A drag chain brings cable and hose to a moving carriage. Its far end has to be anchored to the upright wall of the machine around it.

Axes: x along the chain's last piece from its hinge pin, y across from the chain's middle, z up.

- The chain's end bracket is 28 mm wide and reaches from x 0 to 21. It sits at z 1.52, held by two M3 screws from above at x 15, y ±7.
- A cable tie, 2.5 mm wide, must loop through bracket and support at x 9, y ±5, to hold cable and hose.
- The machine's wall is at y 17.5, with M4 screws at (−34, 37) and (−12, 20) in x, z.
- The moving links lie beyond the hinge, at x below 0. When straight, their undersides are also at z 1.52; they bend upward only.
- Load: the supply line's weight, about 2.5 N, moving to and fro.

One per unit, 1,000 a year.

The chain lies flat and the wall stands beside it, so the foot is an angle: 1.52 mm DC01 with one bend, laser cut and zinc plated. For 2.5 N the sheet is more than strong enough.

The level leg carries the end bracket from x 4 to 21. Its two 4.2 mm holes take clinched M3 nuts from below, so the chain's screws go in from above with one tool. Two slots, 3.5 × 2 mm, let the tie pass round the web between them and hold cable and hose down on the bracket.

Both wall screws lie behind the hinge, so the upright leg runs back past the links to x −42 and rises to z 47 round the upper hole. Its inner face is at y 16, which leaves 2 mm beside the 28 mm chain. That is too little for pan heads on the wall screws: an M4 pan head is 3.1 mm high and would stand 1.1 mm into the path of the links as they bend up past it. So both 4.5 mm holes are countersunk from the chain's side, 90° and 7 mm wide, for M4 countersunk screws, whose heads stand about 1.2 mm proud and leave the links 0.8 mm. Any wider, and the heads would reach through the 1.52 mm sheet and could seat on the wall instead of clamping the foot. The machine's designer is asked for countersunk M4 screws at both places. A narrow strip of the level leg follows the bend back to x −28 and stiffens it. Straight links just touch it, and lift off as they bend.

The part in OpenSCAD (millimetres):

```openscad
// Chain foot. Bolts the chain's free end to the host. z = 0 is the underside, x runs along the last link.

$fn = 96;
eps = 0.01;

T = 1.52;  // sheet thickness
BEND_R = 1.5;
OUT = BEND_R + T;  // from an outside corner to the end of its bend
M4_CLEAR = 4.5;
M4_SINK = 7;  // any wider, and a countersunk head would reach through the sheet
CLINCH_HOLE = 4.2;  // for M3 self-clinching nuts and standoffs
LINK_WIDTH = 28;
CHAIN_END_LENGTH = 21;
CHAIN_FOOT_SCREWS = [[15, -7], [15, 7]];
END_TIE_X = 9;  // slots
END_TIE_SLOT = [3.5, 2];
END_TIE_PITCH = 10;

SIDES = [-1, 1];

back = -28;
start = 4;
end = CHAIN_END_LENGTH;
front = -LINK_WIDTH / 2;
rear = LINK_WIDTH / 2 + OUT + 0.5;

function xy(corner) = [corner[0], corner[1]];
function unit(v) = v / norm(v);

// The arc of radius r that rounds corner p between its neighbours.
function rounded(before, p, after, r) =
    let (
        a = unit(before - p),
        b = unit(after - p),
        half = acos(a * b) / 2,
        centre = p + unit(a + b) * r / sin(half),
        from = p + a * r / tan(half) - centre,
        angle = atan2(from[1], from[0]),
        turn = sign(cross(p - before, after - p)) * (180 - 2 * half),
        steps = ceil(abs(turn) * $fn / 360)
    )
    [for (i = [0:steps]) centre + r * [cos(angle + turn * i / steps), sin(angle + turn * i / steps)]];

// A face through [x, y] corners; a third number rounds that corner.
module outline(corners) {
    n = len(corners);
    polygon([
        for (i = [0:n - 1])
            let (corner = corners[i])
            each len(corner) == 3
                ? rounded(xy(corners[(i + n - 1) % n]), xy(corner), xy(corners[(i + 1) % n]), corner[2])
                : [corner]
    ]);
}

// A right-angle bend along x, from the base's rear edge up into the wall.
module fold(length) {
    step = 360 / $fn;
    rotate([90, 0, 90])
        linear_extrude(length)
            polygon([
                [-eps, -OUT],
                for (a = [-90:step:0]) OUT * [cos(a), sin(a)],
                [OUT, eps],
                [BEND_R, eps],
                for (a = [0:-step:-90]) BEND_R * [cos(a), sin(a)],
                [-eps, -BEND_R]
            ]);
}

module base() {
    linear_extrude(T)
        difference() {
            outline([
                [start, front, 2], [end, front, 2], [end, rear - OUT],
                [back, rear - OUT], [back, rear - 9, 2], [start, rear - 9, 3]
            ]);
            for (p = CHAIN_FOOT_SCREWS)
                translate(p)
                    circle(d = CLINCH_HOLE);
            for (way = SIDES)
                translate([END_TIE_X, way * END_TIE_PITCH / 2])
                    offset(r = 0.5)
                        square(END_TIE_SLOT - [1, 1], center = true);
        }
}

module countersunk_hole() {
    translate([0, 0, -eps]) {
        cylinder(h = T + 2 * eps, d = M4_CLEAR);
        cylinder(h = M4_SINK / 2 + eps, r1 = M4_SINK / 2 + eps, r2 = 0);
    }
}

module wall() {
    difference() {
        translate([0, rear, 0])
            rotate([90, 0, 0])
                linear_extrude(T)
                    outline([
                        [back, OUT], [end, OUT], [end, 16, 3], [-6, 24, 3],
                        [-24, 48, 3], [-40, 42, 3], [-42, 22, 3]
                    ]);
        // the wall screws' holes, countersunk from the chain's side to keep the heads out of the links' path
        for (p = [[-34, 37], [-12, 20]])
            translate([p[0], rear - T, p[1]])
                rotate([-90, 0, 0])
                    countersunk_hole();
    }
}

union() {
    base();
    translate([back, rear - OUT, OUT])
        fold(end - back);
    wall();
}
```
